An air unit for a therapy glove stands on a clinic desk. Its lower housing holds pumps, valves and electronics; design the cover.

- The joint is level, 111 mm above the desk. The lower half's outline there is 297 × 250 mm with flat front and rear ends, and its sides lean in slightly toward the top.
- A locating lip rises 5 mm above the joint. It is 2 mm thick, and its outer face lies 3.5 mm inside the outline.
- Four M4 screws come up from below, 120 mm to each side of the middle and 13 mm in from the front and rear faces. They stand at most 6 mm above the joint.
- Tubes inside reach 34 mm above the joint. The unit may be 240 mm high in all.
- Up to 54 W of heat leaves through the cover. Cool air comes in through slots in the lower housing's floor. The top and front should stay plain.
- 20 a year.

With screws from below and a plain top, everything that holds this cover has to hang inside it. Printing in PA12 powder gives the posts and the shell in one piece without a mould, and paint finishes it.

The shell is 3 mm thick and 95 mm high, so the unit stands 206 mm tall. It carries on the lean of the sides, then closes with arcs of 80 and 240 mm radius. That is well above the tubes, more than they need.

Four posts of 11 mm run from the joint up into the roof, each with a hole for a heat-set M4 insert. A 3 mm rib ties each post to its end wall and starts 6 mm above the joint, to pass over the lip. The wall's inner face clears the lip by 0.5 mm.

Warm air rises, so twelve slots of 3 × 36 mm sit in the rear wall, 26 to 62 mm above the joint. Front and top stay closed.

CAD program (FreeCAD, mm):

```python
"""Lid. Z runs up from the desk, so the joint lies at SEAM_Z; Y runs back from the front face, and X sideways from the middle."""

import math
import FreeCAD as App
import Part
from FreeCAD import Vector

FOOT_H = 8
UNIT_W, UNIT_D, UNIT_H, WALL, EDGE_R = 304, 250, 198, 3, 2
SIDE_R, SHOULDER_R, CROWN_R = 168, 80, 240
WAIST_Z, SEAM_Z = FOOT_H + 68, FOOT_H + 103
LIP_H = 5
LEAD_IN = 0.4
POSTS = [(x, y) for x in (-120, 120) for y in (13, UNIT_D - 13)]
POST_D = 14
BOSS_D = 11
VENT_W, VENT_L, VENT_PITCH, VENTS, VENT_Z = 3, 36, 9, 12, 155
INSERT_M4 = (5, 6)
MIDDLE = UNIT_D / 2


def arc(start, end, centre, radius):
    """The short arc from start to end about centre."""
    middle = centre + ((start + end) * 0.5 - centre).normalize() * radius
    return Part.Arc(start, middle, end).toShape()


def loaf(inset):
    """The unit's section, so far inside its skin: five arcs over a flat base."""
    side = Vector(UNIT_W / 2 - SIDE_R, inset, WAIST_Z)
    crown = Vector(0, inset, FOOT_H + UNIT_H - CROWN_R)
    a, b, span = SIDE_R - SHOULDER_R, CROWN_R - SHOULDER_R, crown - side
    along = (a * a - b * b + span.Length**2) / (2 * span.Length)
    across = Vector(-span.z, 0, span.x).normalize()
    shoulder = side + span * (along / span.Length) + across * math.sqrt(a * a - along * along)
    base = Vector(side.x + math.sqrt((SIDE_R - inset) ** 2 - (WAIST_Z - FOOT_H - inset) ** 2), inset, FOOT_H + inset)
    low = side + (shoulder - side).normalize() * (SIDE_R - inset)
    high = crown + (shoulder - crown).normalize() * (CROWN_R - inset)
    left = lambda p: Vector(-p.x, p.y, p.z)
    return Part.Face(Part.Wire([
        Part.LineSegment(left(base), base).toShape(),
        arc(base, low, side, SIDE_R - inset),
        arc(low, high, shoulder, SHOULDER_R - inset),
        arc(high, left(high), crown, CROWN_R - inset),
        arc(left(high), left(low), left(shoulder), SHOULDER_R - inset),
        arc(left(low), left(base), left(side), SIDE_R - inset),
    ]))


def housing_form(inset):
    form = loaf(inset).extrude(Vector(0, UNIT_D - 2 * inset, 0))
    if not inset:
        # the outlines of the front and rear faces
        form = form.makeFillet(EDGE_R, [e for e in form.Edges if abs(e.CenterOfMass.y - MIDDLE) > MIDDLE - 0.01])
    return form


def insert_hole(size):
    """A hole that runs up from its mouth at the origin."""
    r, deep = size[0] / 2, size[1] + 1.5
    mouth = Part.makeCone(r + LEAD_IN, r, LEAD_IN)
    return mouth.fuse(Part.makeCylinder(r, deep - LEAD_IN, Vector(0, 0, LEAD_IN)))


def vent(x):
    r, reach = VENT_W / 2, (VENT_L - VENT_W) / 2
    at = lambda dx, dz: Vector(x + dx, UNIT_D, VENT_Z + dz)
    slot = Part.Wire([
        Part.LineSegment(at(r, -reach), at(r, reach)).toShape(),
        Part.Arc(at(r, reach), at(0, reach + r), at(-r, reach)).toShape(),
        Part.LineSegment(at(-r, reach), at(-r, -reach)).toShape(),
        Part.Arc(at(-r, -reach), at(0, -reach - r), at(r, -reach)).toShape(),
    ])
    return Part.Face(slot).extrude(Vector(0, -WALL, 0))


post_hole = insert_hole(INSERT_M4)

posts = []
for x, y in POSTS:
    posts.append(Part.makeCylinder(BOSS_D / 2, UNIT_H / 2, Vector(x, y, SEAM_Z)))
    rib_y = y + math.copysign(POST_D / 2 + 1, y - MIDDLE)
    posts.append(Part.makeBox(WALL, POST_D / 2, UNIT_H / 2, Vector(x - WALL / 2, rib_y - POST_D / 4, SEAM_Z + LIP_H + 1)))
posts = posts[0].multiFuse(posts[1:]).common(housing_form(WALL / 2))

layer = Part.makeBox(2 * UNIT_W, 2 * UNIT_D, FOOT_H + UNIT_H + 1 - SEAM_Z, Vector(-UNIT_W, -UNIT_D / 2, SEAM_Z))
shell = housing_form(0).cut(housing_form(WALL)).common(layer)
lid = shell.fuse(posts).removeSplitter()

for x, y in POSTS:
    lid = lid.cut(post_hole.translated(Vector(x, y, SEAM_Z)))

# warm air leaves at the back
lid = lid.cut(Part.makeCompound([vent((i - (VENTS - 1) / 2) * VENT_PITCH) for i in range(VENTS)]))

result = lid
Part.show(result)
```
